Two filter stacks stand on this deck, which closes the top of a fume extractor's base. Indoors, 300 a year. Datum: centre of the top face, z up, mm.
- End walls: inner faces x ±471.29. At z −12: 4.1 holes y ±90, ±270; M5 screws y 0, ±180; M6 hose fitting at the rear (+x), y 211.
- Side walls: inner faces y ±368.79; 4.1 holes z −60, x 0, ±228.6, ±457.2; M4 strap screws z −13, x ±411.5, ±460.5.
- Cross walls below: 4.1 holes x ±309, eight at 90 pitch. Centre beams: x ±32, y 0, ±220.
- Guide tongues, 30×1.21, pass down at x ±1.82, y ±275, ±335.
- Blower plates, 236×626, lift through at x ±164; 600 m³/h falls through each side.
- Cell stops: x ±25 to ±41, y ±40 to ±140.

Each stack, 468×735 at x ±238, presses 5 kN on a rib 15 inside its edge. Beyond the cross walls, 12 kPa pushes up.

A shallow tray does this job: 1.21 mm DC01, laser cut, bent downward on four sides, and powder coated once the cell stops are spot welded on.

The end flanges are 24 mm deep. The side skirts are 70 mm, which leaves 8 mm of metal below the wall holes at z −60.

Two windows of 244 × 640 mm clear the blower plates by 4 mm at each long edge and 7 mm at each end. Their inner edges, at x ±42, just miss the cell stops. Air passes at 0.167 m³/s / 0.156 m² = 1.1 m/s. Solid sheet remains under the whole of each stack's rib.

The tongue slots are 2 × 31.5 mm, and sealant fills what the tongues leave open.

Outside the cross walls, suction lifts the deck with about 12 kPa × 0.16 × 0.70 m = 1.3 kN at each end. The eight holes along each cross wall hold it down there. Threads for straps and end screws are pressed-in nuts.

The model, in CadQuery:

```python
"""Deck."""

import math

import cadquery as cq

INCH = 25.4
SHEET = 1.21  # 18 gauge
SEAM = 0.25  # gap at folded corners; the laps of base and lid are bedded in polyurethane sealant
FLANGE = 24
NARROW = 16  # flanges behind rivets that stand near an edge
RIVET_HOLE = 4.1
CLEAR = {3: 3.4, 4: 4.5, 5: 5.5, 6: 6.6, 8: 9}
CLINCH_HOLE = {3: 4.2, 4: 5.4, 5: 6.4}
BASE_L = 945
BASE_W = 740
DECK_Z = 484
END_X, SIDE_Y = BASE_L / 2, BASE_W / 2
IN_X, IN_Y = END_X - SHEET, SIDE_Y - SHEET
DECK_SKIRT = 70
DECK_RIVET_Z, RIVET_PITCH = 424, 9 * INCH
CROSS_RIVET_Y = (-270, -90, 90, 270)
DECK_SCREW_Y = (-180, 0, 180)  # between the rivets of the deck's ends
TIGHT_RIVET_Y = range(-315, 316, 90)  # in the seams that hold the vacuum
BAY_X = 297  # walls between the air chambers and the end bays
BEAM_TOP_W = 40
BEAM_TOP_RIVET_Y = (-220, 0, 220)
DECK_WINDOW = (244, 640, 8)  # the blower module lifts out through it
TONGUE_Y = (275, 335)
TONGUE_W = 30
TONGUE_SLOT = (2, TONGUE_W + 1.5)  # in the deck; sealant shuts what is left round a tongue
LID_HOSE_Y = 211
BAY_TAP_THREAD = 6
STRAP_X = 436
LOOP_Z = 471
LOOP_PITCH = 49
MODULE_X = 164
SIGNS = (-1, 1)

# The deck is drawn upside down: its top lies on z = 0 and its flanges point toward +z.
DECK_SIDE_RIVETS = [(k * RIVET_PITCH, DECK_Z - DECK_RIVET_Z) for k in range(-2, 3)]
DECK_END_RIVETS = [(y, FLANGE / 2) for y in CROSS_RIVET_Y]
DECK_TOP_RIVETS = [
    *((s * (BAY_X + FLANGE / 2), y) for s in SIGNS for y in TIGHT_RIVET_Y),
    *((s * (BEAM_TOP_W - NARROW / 2), y) for s in SIGNS for y in BEAM_TOP_RIVET_Y),
]
DECK_SCREWS = [(y, FLANGE / 2) for y in DECK_SCREW_Y]
LOOP_SCREWS = [(sx * STRAP_X + s * LOOP_PITCH / 2, DECK_Z - LOOP_Z) for sx in SIGNS for s in SIGNS]


def fold(width, height, t=SHEET):
    """A bend from the origin toward +x and +z, and a flat leg up to this height."""
    outer = 2 * t
    a = math.sqrt(0.5)
    return (
        cq.Workplane("XZ")
        .moveTo(0, 0)
        .threePointArc((outer * a, outer - outer * a), (outer, outer))
        .lineTo(outer, height)
        .lineTo(outer - t, height)
        .lineTo(outer - t, outer)
        .threePointArc((t * a, outer - t * a), (0, t))
        .close()
        .extrude(width / 2, both=True)
    )


def tray(length, width, side_h, end_h, t=SHEET):
    """A sheet with four flanges toward +z, by its outside sizes."""
    flat_l, flat_w = length - 4 * t, width - 4 * t
    body = cq.Workplane("XY").box(flat_l, flat_w, t, centered=(True, True, False))
    side = fold(flat_l - 2 * SEAM, side_h, t).translate((flat_w / 2, 0, 0))
    end = fold(flat_w - 2 * SEAM, end_h, t).translate((flat_l / 2, 0, 0))
    for flange, angle in ((side, 90), (side, -90), (end, 0), (end, 180)):
        body = body.union(flange.rotate((0, 0, 0), (0, 0, 1), angle))
    return body


windows = (
    cq.Workplane("XY")
    .pushPoints([(s * MODULE_X, 0) for s in SIGNS])
    .rect(*DECK_WINDOW[:2])
    .extrude(SHEET)
    .edges("|Z")
    .fillet(DECK_WINDOW[2])
)
tongue_slots = (
    cq.Workplane("XY")
    .pushPoints([(sx * 1.5 * SHEET, sy * y) for sx in SIGNS for sy in SIGNS for y in TONGUE_Y])
    .rect(*TONGUE_SLOT)
    .extrude(SHEET)
)
top_holes = cq.Workplane("XY").pushPoints(DECK_TOP_RIVETS).circle(RIVET_HOLE / 2).extrude(SHEET)
side_rivet_holes = (
    cq.Workplane("XZ").pushPoints(DECK_SIDE_RIVETS).circle(RIVET_HOLE / 2).extrude(SIDE_Y, both=True)
)
loop_holes = cq.Workplane("XZ").pushPoints(LOOP_SCREWS).circle(CLINCH_HOLE[4] / 2).extrude(SIDE_Y, both=True)
end_rivet_holes = (
    cq.Workplane("YZ").pushPoints(DECK_END_RIVETS).circle(RIVET_HOLE / 2).extrude(END_X, both=True)
)
screw_holes = cq.Workplane("YZ").pushPoints(DECK_SCREWS).circle(CLINCH_HOLE[5] / 2).extrude(END_X, both=True)
bay_tap_hole = (
    cq.Workplane("YZ").center(-LID_HOSE_Y, FLANGE / 2).circle(CLEAR[BAY_TAP_THREAD] / 2).extrude(END_X)
)

result = (
    tray(2 * IN_X, 2 * IN_Y, DECK_SKIRT, FLANGE)
    .cut(windows)
    .cut(tongue_slots)
    .cut(top_holes)
    .cut(side_rivet_holes)
    .cut(end_rivet_holes)
    .cut(loop_holes)
    .cut(screw_holes)
    .cut(bay_tap_hole)
)
```
